A two-station welding positioner turns on top of a single column. This part joins the column to a concrete floor.

- The column is a square steel tube, 180 mm outside and 164 mm inside, standing centrally.
- Four M16 floor anchors.
- One station may carry 250 kg with the other empty. That tips the column with 1,165 N m, in any direction as the stations turn.
- Starting and stopping twist it with up to 2,450 N m.
- Six M12 cap screws, on a 132 mm circle at the top of the column, are driven from below before the machine is stood up.
- 60 a year.

What matters is a wide stance and a plate that does not flex. I cut it from 20 mm S235, which welds straight to the tube, and drill the anchor holes to 18 mm.

The plate is 320 x 390 mm with the anchors on 256 x 320. Tipping over the long way, the far pair pulls 1,165 / 0.355 = 3.3 kN. That acts 70 mm out from the tube's face and bends the plate with about 11 N/mm², so 20 mm is there for stiffness.

The M12 heads are 18 mm across and reach over a 150 mm circle. A 156 mm square hole lets the driver up to all six and still leaves 4 mm of plate inside the tube's wall. The outer corners are cut off by 25 mm.

The part in CadQuery (millimetres):

```python
"""Column foot."""

import cadquery as cq

CLEAR = {3: 3.4, 4: 4.5, 5: 5.5, 6: 6.6, 8: 9, 10: 11, 12: 13.5, 16: 18}
H_FOOT, H_FOOT_CORNER, H_ANCHORS, H_FOOT_HOLE = (320, 390, 20), 25, (256, 320), 156

foot = (
    cq.Workplane("XY")
    .box(*H_FOOT, centered=(True, True, False))
    .edges("|Z")
    .chamfer(H_FOOT_CORNER)
    .faces(">Z")
    .workplane(origin=(0, 0, 0))
    .rarray(*H_ANCHORS, 2, 2)
    .hole(CLEAR[16])
)

# the driver reaches the six M12 screws at the column's top through it
opening = (
    cq.Workplane("XY")
    .rect(H_FOOT_HOLE, H_FOOT_HOLE)
    .extrude(H_FOOT[2])
    .edges("|Z")
    .fillet(20)
)

result = foot.cut(opening)
```
